An arm on a lifting column holds one end of an empty core's shaft: 50 kg, raised and lowered by 200 mm.

Datum: the column's front edge at the arm's lower edge, on the arm's inner face; x to the rear, z up. The shaft, 76 to 152 mm thick, lies in a 120 degree V whose lined faces would meet at x = -250, z = 182. The linings are 6 mm thick, 25 mm wide and 77 mm long, each held by two M5 screws.

Behind a panel on the column's inner side, four guide blocks carry the arm at x = 180 and 535, z = -20 and 220, each with four M6 threads 35 mm apart. Their faces lie 23 mm outboard of the datum. A lifting nut's block takes four M6 screws at x = 470 ± 28, z = -42 and -22, over a 4 mm shim; a grease gun reaches the nut through a 15 mm hole at x = 470, z = -57. The panel rides on the arm's inner face, on four M5 screws at x = 160 and 555, z = -57 and 263. A camera's box sits on the outboard face, on two M4 screws at x = -38, z = 140 and 232. Four M3 screws with small heads sit in the inner face at x = -96 and 110, z = 6 and 259, and hold nothing. In front of the camera's box, a heavier arm passes 30 mm outboard of the datum. A shaft sensor, 28 x 16 x 8 mm, must sit close behind the V, on two M3 screws 10 mm apart. Build 60 a year, for a dry room where zinc is banned.

Fifty kilograms is little. At the column's front, 490 N x 0.25 m on a 25 x 265 mm section gives under 1 N/mm². Other things set the plate: the linings are 25 mm wide and need threads in its edge, and the passing arm allows 30 mm. So I take 25 mm S355, laser-cut and nickel-plated, which leaves 5 mm of air.

Arm and carriage are one piece, which saves a joint. Behind the panel the plate widens to 359 mm high, to hold all four guide blocks. There its back is milled to 23 mm, so that the blocks get one flat face. Their screws are sunk from the inner side.

A window of 265 x 235 mm between the blocks saves 11 kg. The V has a round relief at its root, which keeps the linings' ends free. A slot in the upper edge behind the V holds the sensor 9 mm below the rim. The slot is open toward the V: a 152 mm shaft in its place stays 25 mm clear of the sensor, but one that lands 31 mm too far back strikes it.

The model, in CadQuery:

```python
"""Near upper arm. Origin at the brief's datum.
It is built with outboard along +y and then mirrored, so that outboard is -y in the result."""

import math
import cadquery as cq


def both(size, middle=0):
    return (middle - size, middle + size)


def grid(xs, ys):
    return [(x, y) for x in xs for y in ys]


PITCH = {3: 0.5, 4: 0.7, 5: 0.8, 6: 1, 8: 1.25, 10: 1.5, 12: 1.75, 16: 2, 20: 2.5}
CORE = {3: 2.5, 4: 3.3, 5: 4.2, 6: 5, 8: 6.8, 10: 8.5, 12: 10.2, 16: 14, 20: 17.5}
CLEAR = {3: 3.4, 4: 4.5, 5: 5.5, 6: 6.6, 8: 9, 10: 11, 12: 13.5, 16: 17.5, 20: 22}  # ISO 273 medium
SINK = {6: 11, 8: 15, 10: 18, 12: 20}  # counterbores for ISO 4762 heads
SHEET_BREAK = 0.3
FINGER = 12  # shorter edges stay square
BLOCKS = {25: (48, 84, 40, 35, 6, 8), 35: (70, 112, 55, 50, 8, 12), 45: (86, 139, 70, 60, 10, 17)}
GREASE_D = 15
SENSOR, SENSOR_HOLES = (28, 16, 8), grid((-8, 2), (0,))
KIT_NUT = (40, 62, 10, 51)
KIT_BLOCK_HOLES = grid(both(28), (10, 30))
KIT_HOME = 103
PLATE_T = 25
FACED_T = 23  # 25 plate with one side milled flat
VEE = 30
LINER_T = 6
LINER_START = 19
LINER_HOLES = (41, 65)
RELIEF_D, RELIEF_UP = 34, 8  # round root of each notch, and its middle above the point where the liners' faces would meet
UPPER_H = 265
UPPER_TIP = -395
UPPER_NOTCH, UPPER_NOTCH_W = (-250, 182), 200
PANEL_EDGE = (115, 600)
DARK_MIDDLE = sum(PANEL_EDGE) / 2
DARK_HOLES = grid(both(197.5, DARK_MIDDLE), (-57, 263))
UPPER_RAIL_X = both(177.5, DARK_MIDDLE)
UPPER_BLOCK_Z = (-20, 220)
UPPER_KIT_AT = (470, -165)  # x and z
CARRIER_X = (PANEL_EDGE[0] + 7, PANEL_EDGE[1] - 7)  # the part of the arm that lies behind the panel, milled on its back
UPPER_SENSOR_AT = (-136, 252)
UPPER_FACE_SCREWS = grid((-96, 110), (6, UPPER_H - 6))  # small heads at the edges of the inner face
CAMERA_HOLES = grid((-38,), (140, 232))  # M4 threads in the outboard face, for the camera's box


def block_holes(size, centres):
    half = BLOCKS[size][3] / 2
    return [p for x, y in centres for p in grid(both(half, x), both(half, y))]


def moved(points, x, y):
    return [(a + x, b + y) for a, b in points]


def kit_block_holes(travel):
    """Across and along the screw drive: where its nut block is screwed on, at that travel from home."""
    return moved(KIT_BLOCK_HOLES, 0, KIT_HOME + travel + KIT_NUT[2])


def kit_grease(travel):
    """Along the screw drive: its nut's grease port."""
    return KIT_HOME + travel + KIT_NUT[2] / 2


UPPER_NUT_HOLES = moved(kit_block_holes(0), *UPPER_KIT_AT)
GREASE_PORT = (UPPER_KIT_AT[0], UPPER_KIT_AT[1] + kit_grease(0))
UPPER_BLOCK_HOLES = block_holes(25, grid(UPPER_RAIL_X, UPPER_BLOCK_Z))


def tapped(body, workplane, points, m, depth):
    """Blind threads; the core hole runs three pitches deeper."""
    return (
        body.copyWorkplane(workplane)
        .pushPoints(points)
        .cboreHole(CORE[m], m, depth, depth + 3 * PITCH[m])
    )


def flank(notch, side, along):
    """A point of the steel flank of a notch (side -1 front, 1 rear), that far up from its root."""
    slope = math.radians(VEE)
    return (notch[0] + side * along * math.cos(slope), notch[1] - LINER_T / math.cos(slope) + along * math.sin(slope))


reach = UPPER_NOTCH_W / 2 / math.cos(math.radians(VEE))
front_end, rear_end = (flank(UPPER_NOTCH, side, reach) for side in (-1, 1))
root = flank(UPPER_NOTCH, 1, 0)
(front, rear), seat = CARRIER_X, UPPER_SENSOR_AT[1] - SENSOR[2] / 2

# behind the panel
window = (
    cq.Workplane("XZ")
    .moveTo((225 + 490) / 2, (5 + 240) / 2)
    .rect(490 - 225, 240 - 5)
    .extrude(-PLATE_T)
    .edges("|Y")
    .fillet(30)
)

part = (
    cq.Workplane("XZ")
    .polyline([
        (UPPER_TIP + 98, 0), (front, 0), (front, -72), (rear, -72), (rear, 287), (front, 287), (front, UPPER_H),
        (rear_end[0], UPPER_H), rear_end, root, front_end, (front_end[0], UPPER_H), (UPPER_TIP, UPPER_H), (UPPER_TIP, 111),
    ])
    .close()
    .extrude(-PLATE_T)
    .edges(cq.selectors.NearestToPointSelector((front, PLATE_T / 2, 0)))
    .fillet(40)
    .edges(cq.selectors.NearestToPointSelector((front, PLATE_T / 2, UPPER_H)))
    .fillet(12)
    .moveTo(UPPER_NOTCH[0], UPPER_NOTCH[1] + RELIEF_UP)
    .circle(RELIEF_D / 2)
    .cutBlind(-PLATE_T)
    # the shaft sensor lies in the rear lip
    .moveTo(UPPER_SENSOR_AT[0], (seat + UPPER_H + 1) / 2)
    .rect(SENSOR[0] + 2, UPPER_H + 1 - seat)
    .cutBlind(-PLATE_T)
    .cut(window)
)

# both edges of the outline and the opening are broken
part = part.faces("<Y or >Y").edges().filter(lambda e: e.Length() > FINGER).chamfer(SHEET_BREAK)

milled = (
    cq.Workplane("XZ", origin=(0, FACED_T, 0))
    .moveTo((front + rear) / 2, UPPER_H / 2)
    .rect(rear - front, 3 * UPPER_H)
    .extrude(FACED_T - PLATE_T)
)
part = part.cut(milled)

inner = cq.Workplane("XZ")
part = (
    part.copyWorkplane(inner)
    .pushPoints(DARK_HOLES)
    .hole(5)
    .pushPoints(UPPER_BLOCK_HOLES)
    .cboreHole(CLEAR[6], SINK[6], 10)
    .pushPoints(UPPER_NUT_HOLES)
    .cboreHole(CLEAR[6], SINK[6], 12)
    .pushPoints([GREASE_PORT])
    .hole(GREASE_D)
)

outer = cq.Workplane("ZX", origin=(0, PLATE_T, 0))
part = tapped(part, outer, [(z, x) for x, z in CAMERA_HOLES], 4, 9)
sensor_seat = cq.Workplane("XY", origin=(0, 0, seat))
part = tapped(part, sensor_seat, moved(SENSOR_HOLES, UPPER_SENSOR_AT[0], PLATE_T / 2), 3, 6)
part = tapped(part, inner, UPPER_FACE_SCREWS, 3, 8)
for side in (-1, 1):
    c, s = math.cos(math.radians(VEE)), math.sin(math.radians(VEE))
    steel = cq.Workplane(cq.Plane(origin=(root[0], PLATE_T / 2, root[1]), xDir=(side * c, 0, s), normal=(-side * s, 0, c)))
    part = tapped(part, steel, [(LINER_START + along, 0) for along in LINER_HOLES], 5, 12)

result = part.mirror("XZ")
```
